This plate closes a robot joint's gear toward the motor, clamps the gear's flexible ring by its brim, and carries one bearing of the hollow motor shaft. Measure from the housing's shoulder toward the gear.

- Housing: 110 mm bore; the shoulder face at 0 is plain between radius 43 and the screws.
- Brim: flat face at 4 mm, with a 91 mm recess to centre in; the recess floor is at 6.1 mm. Inside radius 31.4 there is room to 25 mm.
- Twelve M4 screws on radius 51 pass through, and a 3 mm lead hole at 165° on the same radius, which runs on through the housing; a seal there closes it round the leads.
- Bearing 35 x 47 x 7, sealed on both sides, from 1.5 to 8.5 mm, its outer ring held both ways.
- Shaft parts up to 38.5 mm diameter pass through.
- Up to 235 N m crosses the clamped brim.
- Grease must not reach the motor; 0 to 50 °C.
- 9,000 a year.

Steel C45 expands like the bearing and the gear, so the bearing's fit and the centring hold from 0 to 50 °C. Every close surface is round, and the plate is turned, then drilled and blackened.

The rim is 4 mm thick and fills the space between shoulder and brim. A step 1 mm high enters the brim's recess with 0.005 mm of play on the radius, since it sets how true the shaft runs in the gear.

The bearing sits in a hub 54 mm across, which stands into the free middle of the gear and adds no length. A 1.5 mm lip stops the outer ring on one side and a snap ring on the other.

On the housing side a groove 1.15 mm deep holds a 1.5 mm O-ring inside the screw circle, so the screw holes need no seals of their own.

The model, in OpenSCAD:

```openscad
// Large end plate. The housing's shoulder is at z = -20, and the gear lies toward -z.

$fn = 192;
eps = 0.01;

CLEAR = 4.5;
SLIP = 0.02;
SNUG = 0.005;  // on the radius: the play of the two registers that centre a motor shaft in its gear
LEAD = 0.5;    // lead-in chamfer
BREAK = 0.3;   // broken edge

plate_z = -24;
seat_z = -20;
gear_r = 55;
spline_r = 42.5;
screws = 12;
gear_circle = 51;
rear = [35, 47, 7];
hub_r = 27;
bore_ring = [48.2, 2.3, 1.5];
o_ring = 90;
head_angle = 165;

// the O-ring between end plate and housing
CORD = 1.5;
GROOVE_W = 2;
GROOVE_H = 1.15;

// the rear bearing is fixed both ways, by shoulders and snap rings
ROOF = 1.5;
RING_PLAY = 0.05;
RING_LAND = 1.8;

HEAD_WAY = 3;  // for the output encoder's leads

brim_r = spline_r + 3;
rear_z = seat_z - ROOF - rear[2];
bore_ring_z = rear_z - RING_PLAY - bore_ring[2];

function xy(p) = [p[0], p[1]];
function toward(p, q, d) = p + d * (q - p) / norm(q - p);

// Corners are (radius, height); a third number chamfers a corner.
function chamfered(points) = let (n = len(points)) [
    for (i = [0 : n - 1])
        let (p = xy(points[i]), before = xy(points[(i + n - 1) % n]), after = xy(points[(i + 1) % n]))
        each len(points[i]) == 3
            ? [toward(p, before, points[i][2]), toward(p, after, points[i][2])]
            : [p]
];

function groove(r, floor_r, low, width) =
    [[r, low + width], [floor_r, low + width], [floor_r, low], [r, low]];

module end_plate_profile() {
    seat = rear[1] / 2;
    rim = gear_r - SLIP;
    low = bore_ring_z - RING_LAND;
    roof = seat_z - ROOF;
    pilot = brim_r - SNUG;
    dish = plate_z - 1;
    polygon(chamfered(concat([
        [seat, low, LEAD],
        [hub_r, low, LEAD],
        [hub_r, dish],
        [pilot, dish, BREAK],
        [pilot, plate_z],
        [rim, plate_z, BREAK],
        [rim, seat_z, LEAD],
        [seat - 1.2, seat_z, BREAK],
        [seat - 1.2, roof],
        [seat, roof]
    ], groove(seat, bore_ring[0] / 2, bore_ring_z, bore_ring[2] + 0.1))));
}

module o_ring_groove() {
    middle = (o_ring + CORD) / 2;
    rotate_extrude()
        translate([middle - GROOVE_W / 2, seat_z - GROOVE_H])
            square([GROOVE_W, GROOVE_H + eps]);
}

module hole(d, angle) {
    rotate([0, 0, angle])
        translate([gear_circle, 0, plate_z - 1])
            cylinder(d = d, h = seat_z - plate_z + 2);
}

difference() {
    rotate_extrude() end_plate_profile();
    o_ring_groove();
    for (k = [0 : screws - 1])
        hole(CLEAR, 360 * k / screws);
    // Where the output encoder's leads pass gear, end plate and housing, between two gear screws.
    hole(HEAD_WAY, head_angle);
}
```
